A drone's battery plugs into an upright power inlet at the edge of its top plate. Something must hold the inlet there, yet let the plate be lifted off over it. Positions are from the inlet's centre, with y toward the drone's middle; heights are from the plate's underside.

- Inlet: body 21 x 10 mm, reaching 4 mm below the plate. Its flange is 40 x 12 mm with round ends and 2.5 thick, lies against the underside, and has two 3.2 mm holes 32 mm apart.
- Plate: 3 mm thick, notched round the body, with 2.7 mm holes at (±27, 5).
- M2.5 x 10 screws come from above; locking nuts are 5 mm across flats.
- The plug is pushed in and pulled off with up to 100 N.
- 150 a year, without moulds.

Pockets on both faces and pegs inside one of them would take several milling set-ups, so I print this in PA12.

It clamps the inlet's flange against the plate from below. A pocket 2.2 mm deep takes the flange with 0.3 mm all round, and two 2.9 mm pegs enter its holes. A pocket just as deep as the flange is thick would squeeze nothing, and printed 0.2 mm too deep it would leave the flange loose by as much. At 2.2 mm the holder stands 0.3 mm off the plate until the screws draw its ends up, which holds the flange tight; a pocket printed 0.2 mm too deep still leaves 0.1 mm of squeeze. The body passes through a 21.6 x 10.6 mm opening.

Each screw passes through 3.7 mm of holder to a six-sided seat, 3 mm deep, that keeps the nut from turning. With both screws out the plate lifts off. The seats open downward and are 0.3 mm wider than the nuts, which would then drop into the drone, where loose steel can short the power wiring. So each nut is glued into its seat with epoxy on its flats, clear of the thread, before the holder is fitted, and both screws are worked from above.

Pulling the plug presses the flange on the plate. Pushing it loads the holder: 50 N a side, 11.5 mm from the screw, is 575 N mm. The two strips beside the opening are 7.4 mm wide together and at least 4.5 thick, so they see 23 MPa, about half of what PA12 bears. Drawing the ends up by 0.3 mm bends the same strips: it takes about 90 N a screw, 7 mm beyond the flange's end, which is 630 N mm and 25 MPa, still about half. The push doesn't add to this, as its 50 N a side only relieves the plate, on which the flange already bears with 90 N.

The model, in build123d:

```python
"""Plug holder. Clamps the inlet's flange against the top plate, whose underside is z = 0; with its two screws out, the plate lifts off over the inlet."""

from build123d import *

CLEAR = {1.6: 1.8, 2.5: 2.7, 3: 3.4}
XT_W = 21
XT_T = 10
INLET_Y = -133
EARS_W, EARS_L, EARS_T, EARS_APART, EARS_HOLE = 40, 12, 2.5, 32, 3.2  # the inlet's flange, under the top plate
HOLDER_SCREW_X, HOLDER_SCREW_Y, HOLDER_T, HOLDER_GRIP, HOLDER_BOSS, HOLDER_WALL, HOLDER_GAP = 27, -128, 7, 4, 10, 2, 0.3
NUT_FLATS = 5  # M2.5
HOLDER_SQUEEZE = 0.3  # the holder stands this far off the plate until its screws draw it up
HOLDER_HOLES = [(side * HOLDER_SCREW_X, HOLDER_SCREW_Y) for side in (1, -1)]

screws = [(x, y - INLET_Y) for x, y in HOLDER_HOLES]
with BuildPart() as holder:
    with BuildSketch(Plane.XY.offset(-HOLDER_SQUEEZE)):
        with Locations((0, HOLDER_SCREW_Y - INLET_Y)):
            SlotCenterToCenter(2 * HOLDER_SCREW_X, HOLDER_BOSS)
        RectangleRounded(EARS_W + 2 * HOLDER_WALL, EARS_L + 2 * HOLDER_WALL, HOLDER_WALL)
        Rectangle(XT_W + 2 * HOLDER_GAP, XT_T + 2 * HOLDER_GAP, mode=Mode.SUBTRACT)
        with Locations(*screws):
            Circle(CLEAR[2.5] / 2 + 0.1, mode=Mode.SUBTRACT)
    extrude(amount=HOLDER_SQUEEZE - HOLDER_T)
    with BuildSketch():  # the flange's pocket, with a peg for each of its holes
        SlotOverall(EARS_W + 2 * HOLDER_GAP, EARS_L + 2 * HOLDER_GAP)
        with GridLocations(EARS_APART, 0, 2, 1):
            Circle(EARS_HOLE / 2 - HOLDER_GAP / 2, mode=Mode.SUBTRACT)
    extrude(amount=-EARS_T, mode=Mode.SUBTRACT)
    with BuildSketch(Plane.XY.offset(-HOLDER_GRIP)):  # seats for the nuts, which are glued in
        with Locations(*screws):
            RegularPolygon(NUT_FLATS / 2 + HOLDER_GAP / 2, 6, major_radius=False)
    extrude(amount=HOLDER_GRIP - HOLDER_T, mode=Mode.SUBTRACT)

result = holder.part
```
